This is the shorter half of the folding stay that keeps a workbench's legs apart, and 100,000 are needed a year. Its two 8 mm pivots are 144.5 mm apart, and at the knee it must lie 2.5 mm further out than at the leg, where a pin head 13 mm across bears on it. The longer link has a ledge 9.2 mm above the knee pivot that runs 20 mm past it, on which this link must land 2 to 5° past straight with 460 N when the knee is pushed with 100 N; folded to 171°, the two lie side by side, and the longer one reaches 8 mm from its pivot line on the near side.

The width sets the stop. At 16 mm the link's edge is 8 mm from the pivot line, 1.2 mm below the ledge, and 1.2 mm over 20 mm brings it to rest a little over 3° past straight.

Flat 2.5 mm strip in plain S235 is enough. Where the ledge presses, the bending moment is 64 N x 124.5 mm = 7.9 Nm, on 107 mm³, so 74 MPa.

A joggle makes the 2.5 mm sideways step. It lies 10 to 22 mm from the leg pivot, beyond the pin's head. Folded, the links' centre lines are 19 mm apart there, more than the 16 mm their two half widths need, so the inner end of the joggle passes beside the longer link.

The ends are round about 8.4 mm holes. A progressive die strikes both bends of the joggle in one stroke, and the link is powder coated.

The part in FreeCAD (millimetres):

```python
"""Short link. Pinned at the origin, and joggled out to pass the long link."""

from math import atan2, tan
import FreeCAD as App
import Part
from FreeCAD import Vector

LINK_T = 2.5
PIN_HOLE = 8.4
LINK_W = 16
SHORT_L, JOGGLE, JOGGLE_FROM, JOGGLE_TO = 144.5, LINK_T, 10, 22

# The upper face's corners sit back from the lower ones by the mitre of the bend
mitre = LINK_T * tan(atan2(JOGGLE, JOGGLE_TO - JOGGLE_FROM) / 2)


def nearest(shape, x, z):
    point = Vector(x, 0, z)
    return min(shape.Edges, key=lambda e: e.CenterOfMass.distanceToPoint(point))


profile = [
    (SHORT_L + LINK_W, JOGGLE),
    (JOGGLE_TO, JOGGLE),
    (JOGGLE_FROM, 0),
    (-LINK_W, 0),
    (-LINK_W, LINK_T),
    (JOGGLE_FROM - mitre, LINK_T),
    (JOGGLE_TO - mitre, JOGGLE + LINK_T),
    (SHORT_L + LINK_W, JOGGLE + LINK_T),
]
points = [Vector(x, -LINK_W, z) for x, z in profile]
strip = Part.Face(Part.makePolygon(points + points[:1])).extrude(Vector(0, 2 * LINK_W, 0))

# Inside of the bends
strip = strip.makeFillet(LINK_T, [
    nearest(strip, JOGGLE_TO, JOGGLE),
    nearest(strip, JOGGLE_FROM - mitre, LINK_T),
])
# Outside of the bends
strip = strip.makeFillet(2 * LINK_T, [
    nearest(strip, JOGGLE_FROM, 0),
    nearest(strip, JOGGLE_TO - mitre, JOGGLE + LINK_T),
])

# Outline in plan, with the pin holes
r = LINK_W / 2
slot = Part.Wire([
    Part.LineSegment(Vector(0, -r, 0), Vector(SHORT_L, -r, 0)).toShape(),
    Part.Arc(Vector(SHORT_L, -r, 0), Vector(SHORT_L + r, 0, 0), Vector(SHORT_L, r, 0)).toShape(),
    Part.LineSegment(Vector(SHORT_L, r, 0), Vector(0, r, 0)).toShape(),
    Part.Arc(Vector(0, r, 0), Vector(-r, 0, 0), Vector(0, -r, 0)).toShape(),
])
outline = Part.Face(slot).extrude(Vector(0, 0, 2 * LINK_W))
outline.translate(Vector(0, 0, -LINK_W))
for x in (0, SHORT_L):
    outline = outline.cut(Part.makeCylinder(PIN_HOLE / 2, 4 * LINK_W, Vector(x, 0, -2 * LINK_W)))

result = strip.common(outline)
Part.show(result)
```
